A rubber track is driven by one row of lugs on its inside, and this wheel drives the lugs. The belt's inner face runs at 62.5 mm radius on a 0.5 mm strip. There are 22 lugs to a full turn, 4 mm high, tapering from 8 x 10 mm (along x across) to 5 x 8. The wheel fills an 11 mm lane between two plain spoked wheels on a 17 mm shaft with a 5 mm key, 2 mm proud. From the lane's inboard edge, its hub must fill the stack from 8 mm inboard to 3 mm outboard; the inboard neighbour is hollow there, to 120 mm diameter. The outboard neighbour's hub, 28 mm in diameter, takes up the lane's other 8 mm. Torque peaks at 16 N m. Mud and grit come in with the belt and must get out again. Twenty are needed a year.

Packed mud would lift the belt off its teeth, so the spaces between them must empty themselves. Each gullet goes 5 mm deeper than the lug's tip, to 53.3 mm radius. The rim is bored to 57 mm radius, so the gullets break right through it and the lugs push mud inward.

The teeth stand on a 3 mm web at one side of the rim. Six windows between 8 mm spokes let stones drop through. The hub stands out on the web's other side, into the hollow neighbour, which gives it 11 mm of length without widening the lane.

On the key, 16 N m at 8.5 mm radius is 1,880 N. Over 10 × 2 mm that is 94 MPa, which 6061 bears.

I turn the dished blank, mill gullets and windows, then broach the keyway. The tips are rounded by 1 mm so that lugs enter easily. Grit would wear bare aluminium, so the wheel is hard anodised.

The model, in CadQuery:

```python
"""Sprocket. Its gullets cut right through the rim, so that the lugs push mud inward and out of the teeth.

z = 0 is the lane's outboard edge and z points inboard, so the lane's inboard edge is at z = 11.
"""

import math
import cadquery as cq

DRIVE_PITCH, SPROCKET_TEETH = 18, 22
DRIVE_LUG_H = 4
GULLET_AT, GULLET_R, GULLET_FLANK = 56, 2.7, 13  # centre and radius of a gullet's round bottom, which leaves 5 mm under a lug for mud; slope of its flanks
TOOTH_ROUND, ROW_BASE = 1, 0.5  # the drive lugs stand on a strip of rubber, which lies on the tops of a sprocket's teeth
BAND_T = 1
BAND_R = SPROCKET_TEETH * DRIVE_PITCH / (2 * math.pi)  # the band's cords, round any pulley
PULLEY_R = BAND_R - BAND_T / 2
KEY_W = 5
KEY_HUB = 2.3
LEAD = 0.5
END_HUB_D = 28
END_DISH = 8
END_WEB = 3
END_W = END_DISH + END_WEB  # of rim and hub: the wheels nest, and the sprocket fills the lane between its two plain neighbours
END_SPOKES = 6
END_SPOKE_W = 8
SPROCKET_DISH_D, SPROCKET_WINDOW = 114, (19, 49)
SHAFT_SEAT_D = 17


def polar(radius, angle, centre=(0, 0)):
    return centre[0] + radius * math.cos(math.radians(angle)), centre[1] + radius * math.sin(math.radians(angle))


def straight_windows(inner, outer, spokes=END_SPOKES, width=END_SPOKE_W, corner=4.5):
    """The windows between straight spokes."""
    return (
        cq.Sketch()
        .circle(outer)
        .circle(inner, mode="s")
        .parray(outer / 2, 0, 360, spokes)
        .rect(outer + 2, width, mode="s")
        .reset()
        .vertices()
        .fillet(corner)
    )


def sprocket_teeth(height):
    """The teeth that drive the belt; the first gullet is on +x."""
    reach = PULLEY_R - GULLET_AT + DRIVE_LUG_H
    start, middle, end = [polar(GULLET_R, a, (GULLET_AT, 0)) for a in (90 + GULLET_FLANK, 180, -90 - GULLET_FLANK)]
    gullet = (
        cq.Workplane("XY")
        .moveTo(*start)
        .threePointArc(middle, end)
        .lineTo(*polar(reach, -GULLET_FLANK, end))
        .lineTo(*polar(reach, GULLET_FLANK, start))
        .close()
        .extrude(height)
        .val()
    )
    gullets = cq.Workplane("XY").polarArray(0, 0, 360, SPROCKET_TEETH).eachpoint(lambda loc: gullet.moved(loc))
    return (
        cq.Workplane("XY")
        .circle(PULLEY_R - ROW_BASE)
        .extrude(height)
        .cut(gullets)
        .edges("|Z")
        .filter(lambda e: math.hypot(e.Center().x, e.Center().y) > PULLEY_R - 1)
        .fillet(TOOTH_ROUND)
    )


def dished(dish_d, radius):
    """A pulley's wheel: the rim stands on one side of the web, and the hub on the other."""
    bore, hub, length = SHAFT_SEAT_D / 2, END_HUB_D / 2, END_DISH + END_W
    return (
        cq.Workplane("XZ")
        .polyline([
            (bore, END_DISH + LEAD),
            (bore + LEAD, END_DISH),
            (dish_d / 2, END_DISH),
            (dish_d / 2, 0),
            (radius, 0),
            (radius, END_W),
            (hub, END_W),
            (hub, length - LEAD),
            (hub - LEAD, length),
            (bore + LEAD, length),
            (bore, length - LEAD),
        ])
        .close()
        .revolve(360, (0, 0, 0), (0, 1, 0))
    )


windows = cq.Workplane("XY", origin=(0, 0, END_DISH)).placeSketch(straight_windows(*SPROCKET_WINDOW)).extrude(END_WEB)

key_reach = SHAFT_SEAT_D / 2 + KEY_HUB
keyway = cq.Workplane("XY", origin=(0, 0, END_DISH)).center(key_reach / 2, 0).rect(key_reach, KEY_W).extrude(END_W)

result = (
    dished(SPROCKET_DISH_D, PULLEY_R)
    .intersect(sprocket_teeth(END_DISH + END_W))
    .cut(windows)
    .cut(keyway)
)
```
